Our rail's locating pins fit round 7.1 mm post holes. Please design what makes the same pin fit a 9.5 mm square hole, with no action by the fitter and nothing loose. In a round-holed post it must get out of the way, so that the post still lies flat on the casting.

Distances are from the post's rear face. The pin is 6.8 mm thick from 7.5 mm ahead to 3 mm behind, then 5 mm thick back to a wall at 11.8 mm. The casting's front wall, 2.5 mm thick and flush with the post's face, has a 9.15 mm hole round the pin. A coil spring, 6.5 mm outside and 3 mm long when solid, sits round the thin part against the rear wall and pushes forward. Posts are up to 3 mm thick. The load across the pin is up to 232 N. Quantity: 400,000 a year.

A sprung collar round the pin does it: it enters a square hole and is pushed back by a round one. Its outside is 9 mm, which leaves 0.5 mm in the square hole and 0.15 mm in the casting.

An inner web, 1 mm thick with a 5.2 mm hole, works both ways. The spring pushes on its back, and its front stops against the step of the pin, with the collar standing 3 mm out of the casting. That just reaches through a 3 mm post, and a small chamfer leads it in.

Behind the web a skirt covers the spring and meets the rear wall after 3.3 mm of travel. The front edge is then 0.3 mm below the casting's face, so a round-holed post lies flat. The spring still has about 4.5 mm, clear of its solid 3 mm.

The bore is 6.9 mm on both sides of the web, so the piece can be upset from C10C wire, extruded from both ends and pierced. It is then tumbled and zinc plated.

CAD program (CadQuery, mm):

```python
"""Sleeve."""

from math import radians, tan
import cadquery as cq

BRACKET_T = 2
COLUMNS = 465.1
CHASSIS_W = 424
THICKNESS = 9.5
PIN_Z = THICKNESS - (COLUMNS - CHASSIS_W) / 2
BRACKET_Z = -BRACKET_T
PIN_D = 6.8
PIN_IN = 3
SHANK_D = 5
SLEEVE_D = 9
SLEEVE_OUT = 3
SLEEVE_STROKE = 3.3
SLEEVE_WEB = 1
SEAT_L = 16
BACK_T = 4
DRAFT = 1


def lean(z):
    """How far the draft moves a wall of the seat at that height."""
    return (BRACKET_Z - z) * tan(radians(DRAFT))


def sleeve_corners():
    """Its web bears on the pin's head; its skirt covers the spring, and meets the seat's back wall."""
    bore, hole, r = PIN_D / 2 + 0.05, SHANK_D / 2 + 0.1, SLEEVE_D / 2
    skirt, web = BACK_T - SEAT_L + lean(PIN_Z - r) + SLEEVE_STROKE, -PIN_IN - SLEEVE_WEB
    return [(hole, web), (bore, web), (bore, skirt), (r, skirt), (r, SLEEVE_OUT - 0.8), (r - 0.5, SLEEVE_OUT), (bore, SLEEVE_OUT), (bore, -PIN_IN), (hole, -PIN_IN)]


corners = sleeve_corners()

result = (
    cq.Workplane("XZ")
    .polyline(corners)
    .close()
    .revolve(360, (0, 0, 0), (0, 1, 0))
)
```
